A benchtop screwdriving machine carries its heads on a bridge. Each upright of the bridge stands outside the base's sheet-steel tub, and a part inside must tie it to the deck.

Datum: the corner between the tub wall's inner face and its top flange's underside, at the upright's middle.

- Wall and flange are 2.28 mm thick, with an inside bend radius of 2.28 mm.
- The upright is 122 mm wide. It has M8 threads 41 mm to either side, 31 and 86 mm down.
- Two 8 × 50 mm dowels sit 12 mm deep in it, 21 mm to either side, 59 mm down. They pass the wall with play.
- A deck screw M5 reaches 10 mm below the flange, 22.7 mm from the wall and 31 mm toward the machine's front.
- A stalled head lifts the bridge with 300 N, 221 mm in front of the datum.
- One shape for left and right; 600 a year.
- Clean, dry interior.

The part must hold the upright square and pass its load to the deck through a thin wall. I mill it from 6061-T6 bar and leave it bare, as it sits dry inside the base. The face on the wall and the dowel holes are cut in one set-up, so the dowels stand square to that face.

The block is 35.7 mm thick. With the wall and 12 mm in the upright, that takes the whole 50 mm dowel. A stalled head gives 300 × 0.221 = 66 N m. If the dowels alone carry it, one takes up to 66 / 0.042 + 300 / 2 = 1,720 N, or 1,720 / (8 × 35.7) = 6.0 MPa on the aluminium.

The M8 heads are sunk 9.5 mm deep. A 3 mm chamfer on the upper outer edge clears the tub's bend. The top has two M5 threads, 31 mm before and behind the middle. Only one is used, but the block can be turned round for the other side.

The model, in OpenSCAD:

```openscad
// Upright block. Ties an upright to the deck; the left one is the right one turned round.
// Drawn in its place on the machine's right: x points outward, y to the rear, z up from the bench.
// The brief's datum lies at x = 327.72, y = 621, z = 161.02.

$fn = 96;
eps = 0.01;

TUB_T = 2.28;
PLATE = 12.7;

CORE = 330;
DECK_Z = 176;
DECK_UNDER = DECK_Z - PLATE;
POST_Y = [560, 682];
POST_BLOCK_X = 292;
POST_BLOCK_Z = 60;

// M5 screws down through the deck and the tub's flange into the block
DECK_FIX_X = 305;
DECK_FIX_Y = 590;
DECK_FIX_D = 5;
DECK_FIX_PITCH = 0.8;
DECK_FIX_LENGTH = 25;
DECK_FIX_GRIP = PLATE + TUB_T;

// M8 cap screws into the upright
POST_FIX_Y = [580, 662];
POST_FIX_Z = [75, 130];
POST_FIX_GRIP = 28.5;
POST_FIX_CLEARANCE = 9;
POST_FIX_COUNTERBORE = 14;

POST_DOWEL_Y = [600, 642];
POST_DOWEL_Z = 102;
POST_DOWEL_D = 8;

wall = CORE - TUB_T;
top = DECK_UNDER - TUB_T;

module block() {
    translate([0, POST_Y[1], 0])
        rotate([90, 0, 0])
            linear_extrude(POST_Y[1] - POST_Y[0])
                polygon([
                    [POST_BLOCK_X, POST_BLOCK_Z],
                    [wall, POST_BLOCK_Z],
                    [wall, top - 3],
                    [wall - 3, top],
                    [POST_BLOCK_X, top]
                ]);
}

// A hole from x = start towards -x, out through the inner face.
module drill_left(start, y, z, d) {
    translate([start, y, z])
        rotate([0, -90, 0])
            cylinder(d = d, h = start - POST_BLOCK_X + eps);
}

// The clearance holes of the upright's screws, with the heads sunk.
module cleared() {
    for (y = POST_FIX_Y, z = POST_FIX_Z) {
        drill_left(CORE, y, z, POST_FIX_CLEARANCE);
        drill_left(CORE - POST_FIX_GRIP, y, z, POST_FIX_COUNTERBORE);
    }
}

module reamed() {
    for (y = POST_DOWEL_Y)
        drill_left(CORE, y, POST_DOWEL_Z, POST_DOWEL_D);
}

// The threads of the deck's screws: blind with room under the tip.
module tapped() {
    depth = ceil(DECK_FIX_LENGTH - DECK_FIX_GRIP + 1.5 * DECK_FIX_PITCH);
    tip = depth + 2 * DECK_FIX_PITCH;
    for (y = [DECK_FIX_Y, POST_Y[0] + POST_Y[1] - DECK_FIX_Y]) {
        translate([DECK_FIX_X, y, top - depth])
            cylinder(d = DECK_FIX_D, h = depth + eps);
        translate([DECK_FIX_X, y, top - tip])
            cylinder(d = DECK_FIX_D - DECK_FIX_PITCH, h = tip + eps);
    }
}

difference() {
    block();
    cleared();
    reamed();
    tapped();
}
```
